- This piece closes a micro servo's gearbox, carries its output shaft and screws to the model's tray.
- Datum: plan centre, x away from the shaft, heights from the servo's underside.
- Tray face at 16.0, 2 mm screws at x = ±14, 36 mm of room.
- Lower housing: 22.9 x 12.3, face at 16.0. Pegs 1.08 x 1 mm at ±(9.95, 4.65); 1.0 mm screws at ±(9.95, -4.65), tips at 21.2.
- Output gear, x = -5.3: wheel 9.64 mm across, 20.75 to 24.25. Round its 4.8 mm shaft, splined above 26.9, a 6.8 mm groove has its floor at 21.55. A 47° nib, radius 3.4 to 4.8, reaches 25.4. It points to -x at mid-travel and must stop at ±95°.
- Gear on a pin, x = 0.7: 9.9 mm across to 20.5, 3.8 to 24.3. The pin is 1.2 mm, tip at 25.8.
- Stall: 177 N·mm; 41 N on the teeth at 22.5; 27 N at the pin's tip.
- Gears must show. Yearly: 2,000,000.

The tooth force acts at 22.5 mm, well below any roof, so the bearing has to reach down to it. A sleeve 6.6 mm across with a 4.86 mm bore hangs in the gear's groove to 21.75 mm, 0.2 mm above its floor.

Clear ABS shows the gears, moulded with 1.05 mm walls and 0.6° draft. Only the output wheel and the pin's slim gear need full height, so a round turret and a small lobe rise above a box that ends at 22.6.

- **Stops.** Two 20° lugs hang from the roof to 24.5. They meet the nib over 1.42 x 0.9 mm at 4.1 mm radius: 177 / 4.1 / 1.28 = 34 MPa.
- **Pin socket.** 1.22 mm bore, from 24.5 up.
- **Ears.** 2.4 mm thick and 32.3 over both. They are hollow underneath, with a rim and a 4.2 mm collar round each 2.2 mm hole, so no thick lump sinks.
- **Screws.** Tapered pilots of about 0.8 mm take 5.2 mm of each screw, point included.

CAD program (CadQuery, mm):

```python
"""Top cover."""

from math import cos, radians, sin, tan
import cadquery as cq

DRAFT = 0.6
LENGTH, WIDTH, WALL, CORNER_R, EDGE_R = 22.9, 12.3, 1.05, 0.5, 0.25
DECK = 16.0
SHOULDER = 22.6
TURRET_TOP = 26.7
TURRET_R, LOBE_R, LOBE_ROOM_R, LOBE_BLEND_R = 6.05, 3.1, 2.05, 0.4
EAR_SPAN, EAR_T, EAR_RIM, EAR_COLLAR_D = 32.3, 2.4, 1.1, 4.2
MOUNT_PITCH, MOUNT_HOLE_D, MOUNT_SLOT = 28.0, 2.2, 1.2
EJECTOR_D, EJECTOR_H, EAR_EJECTOR_PITCH, ROOF_EJECTOR_X, ROOF_EJECTOR_PITCH = 2.0, 0.06, 7.2, 8.0, 5.4
DIMPLE_D, DIMPLE_H, DIMPLE_R = 1.2, 0.1, 4.0
CORNER_INSET = 1.5
CORNER_POST_R = 1.5
RECESS_H = 1.2
CASE_SCREW_L = 20.0
CASE_HOLE_D = 1.1
PILOT_D = 0.8
PILOT_END_PLAY = 0.55
LEAD_IN = 0.15
FIT_PLAY = 0.02
MESH_4 = (0.4, 7, 23)
OUTPUT_X = -5.3
PIN_X = OUTPUT_X + MESH_4[0] * (MESH_4[1] + MESH_4[2]) / 2
OUTPUT_Z = 20.75
FACE_4 = 3.5
GEAR_3_TOP, END_PLAY, RUNNING_GAP = 24.3, 0.2, 0.25
JOURNAL_PLAY = 0.06
PIN_D = 1.2
PIN_L = 12.0
PIN_Z = 13.8
PIN_BOSS_D = 3.1
PIN_END_PLAY = 0.1
SPLINE_D = 4.8
SLEEVE_D = 6.6
WEB_T = 0.8
TRAVEL, OVERTRAVEL = 180, 5
NIB_ANGLE, LUG_ANGLE = 3 * 360 / MESH_4[2], 20
WHEEL_TOP, ROOF = OUTPUT_Z + FACE_4, TURRET_TOP - WALL
SCREW_X, SCREW_Y = LENGTH / 2 - CORNER_INSET, WIDTH / 2 - CORNER_INSET
SCREWS = [(SCREW_X, -SCREW_Y), (-SCREW_X, SCREW_Y)]
PEGS = [(SCREW_X, SCREW_Y), (-SCREW_X, -SCREW_Y)]


def level(z, x=0):
    return cq.Workplane("XY", origin=(x, 0, z))


def case_outline(length=LENGTH):
    return cq.Sketch().rect(length, WIDTH).vertices().fillet(CORNER_R).reset()


def case_room(post_r, wall=WALL):
    """The inside of the case, between its four corner posts."""
    return (
        cq.Sketch()
        .rect(LENGTH - 2 * wall, WIDTH - 2 * wall)
        .push(SCREWS + PEGS)
        .circle(post_r, mode="s")
        .reset()
    )


def turret_outline(turret_r, lobe_r):
    return (
        cq.Sketch()
        .push([(OUTPUT_X, 0)])
        .circle(turret_r)
        .reset()
        .push([(PIN_X, 0)])
        .circle(lobe_r)
        .reset()
        .clean()
        .vertices(">Y or <Y")
        .fillet(LOBE_BLEND_R)
        .reset()
    )


def ear_pockets():
    """Each ear is hollow underneath, between its rim and the collar round its hole."""
    pocket_l = (EAR_SPAN - LENGTH) / 2 - EAR_RIM
    return (
        cq.Sketch()
        .rarray(LENGTH + pocket_l, 1, 2, 1)
        .rect(pocket_l, WIDTH - 2 * EAR_RIM)
        .reset()
        .rarray(MOUNT_PITCH, 1, 2, 1)
        .circle(EAR_COLLAR_D / 2, mode="s")
        .reset()
        .rect(EAR_SPAN, MOUNT_SLOT + EAR_RIM, mode="s")
    )


def room(outline, z, depth):
    """A drafted hollow that opens at the level z, with its far edges rounded; a negative depth runs downward."""
    hollow = level(z).placeSketch(outline).extrude(depth, taper=DRAFT)
    return hollow.faces(">Z" if depth > 0 else "<Z").edges().fillet(EDGE_R)


def polar(r, angle):
    return r * cos(angle), r * sin(angle)


def sector(inner_r, outer_r, middle, angle):
    """A slice of a ring about the origin, in degrees."""
    inner, outer = ([polar(r, radians(middle + k * angle / 2)) for k in (-1, 0, 1)] for r in (inner_r, outer_r))
    return (
        cq.Sketch()
        .arc(*inner)
        .segment(inner[2], outer[2])
        .arc(*reversed(outer))
        .segment(outer[0], inner[0])
        .assemble()
    )


def cones(points, z, bottom_r, top_r, height):
    cone = cq.Solid.makeCone(bottom_r, top_r, height)
    return level(z).pushPoints(points).eachpoint(lambda loc: cone.moved(loc), True)


ceiling, sleeve_end = SHOULDER - WALL, OUTPUT_Z + WEB_T + END_PLAY
ears = level(DECK).placeSketch(case_outline(EAR_SPAN)).extrude(EAR_T, taper=DRAFT)
box = (
    level(DECK)
    .placeSketch(case_outline())
    .extrude(SHOULDER - DECK, taper=DRAFT)
    .faces(">Z")
    .edges()
    .fillet(EDGE_R)
)
turret = (
    level(ceiling)
    .placeSketch(turret_outline(TURRET_R, LOBE_R))
    .extrude(TURRET_TOP - ceiling, taper=DRAFT)
    .faces(">Z")
    .edges()
    .fillet(EDGE_R)
)
cover = (
    ears.union(box)
    .union(turret)
    .cut(room(case_room(CORNER_POST_R), DECK, ceiling - DECK))
    .cut(room(turret_outline(TURRET_R - WALL, LOBE_ROOM_R), ceiling - 2 * EDGE_R, ROOF - ceiling + 2 * EDGE_R))
)

# Ears, with slotted holes for the mounting screws
mounts = [(-MOUNT_PITCH / 2, 0), (MOUNT_PITCH / 2, 0)]
cover = (
    cover.cut(level(DECK).placeSketch(ear_pockets()).extrude(EAR_T - WALL))
    .cut(level(DECK).pushPoints(mounts).circle(MOUNT_HOLE_D / 2).extrude(EAR_T))
    .cut(
        level(DECK)
        .rarray((MOUNT_PITCH + EAR_SPAN) / 2, 1, 2, 1)
        .rect((EAR_SPAN - MOUNT_PITCH) / 2, MOUNT_SLOT)
        .extrude(EAR_T)
    )
    .cut(cones(mounts, DECK + EAR_T - LEAD_IN, MOUNT_HOLE_D / 2, MOUNT_HOLE_D / 2 + LEAD_IN, LEAD_IN))
)

# Marks of the ejector pins
cover = (
    cover.union(
        level(DECK + EAR_T - WALL - EJECTOR_H)
        .rarray((LENGTH + EAR_SPAN) / 2 - EAR_RIM, EAR_EJECTOR_PITCH, 2, 2)
        .circle(EJECTOR_D / 2)
        .extrude(EJECTOR_H)
    )
    .union(
        level(ceiling - EJECTOR_H, ROOF_EJECTOR_X)
        .rarray(1, ROOF_EJECTOR_PITCH, 1, 2)
        .circle(EJECTOR_D / 2)
        .extrude(EJECTOR_H)
    )
    .cut(level(TURRET_TOP - DIMPLE_H, OUTPUT_X + DIMPLE_R).circle(DIMPLE_D / 2).extrude(DIMPLE_H))
)

# The output's bearing, and the two lugs that stop its nib
sleeve_h = ROOF - sleeve_end
cover = cover.union(
    cones([(OUTPUT_X, 0)], sleeve_end, SLEEVE_D / 2, SLEEVE_D / 2 + sleeve_h * tan(radians(DRAFT)), sleeve_h)
)
lug = 180 - TRAVEL / 2 - OVERTRAVEL - NIB_ANGLE / 2 - LUG_ANGLE / 2
for side in (-1, 1):
    cover = cover.union(
        level(ROOF, OUTPUT_X)
        .placeSketch(sector(SPLINE_D / 2, TURRET_R - WALL / 2, side * lug, LUG_ANGLE))
        .extrude(WHEEL_TOP + RUNNING_GAP - ROOF)
    )
cover = (
    cover.copyWorkplane(cq.Workplane("YX", origin=(OUTPUT_X, 0, sleeve_end)))
    .pushPoints([(0, 0)])
    .cskHole(SPLINE_D + JOURNAL_PLAY, SPLINE_D + 2 * LEAD_IN, 90, TURRET_TOP - sleeve_end)
)

# Socket of the gear pin
socket = GEAR_3_TOP + END_PLAY
cover = (
    cover.union(
        level(socket, PIN_X)
        .circle((LOBE_R + LOBE_ROOM_R) / 2)
        .extrude(ROOF - socket)
        .cut(level(socket, OUTPUT_X).circle(PIN_X - OUTPUT_X - PIN_BOSS_D / 2).extrude(ROOF - socket))
    )
    .copyWorkplane(cq.Workplane("YX", origin=(PIN_X, 0, socket)))
    .pushPoints([(0, 0)])
    .cskHole(PIN_D + FIT_PLAY, PIN_D + 2 * LEAD_IN, 90, PIN_Z + PIN_L + PIN_END_PLAY - socket)
)

# Pilot holes of the screws, and the pegs' holes
depth = RECESS_H + CASE_SCREW_L + PILOT_END_PLAY - DECK
narrowing = depth * tan(radians(DRAFT))
for corners, r in ((SCREWS, (PILOT_D + narrowing) / 2), (PEGS, CASE_HOLE_D / 2)):
    cover = cover.cut(cones(corners, DECK, r, r - narrowing, depth))
    cover = cover.cut(cones(corners, DECK, r + LEAD_IN, r - LEAD_IN, 2 * LEAD_IN))

result = cover
```
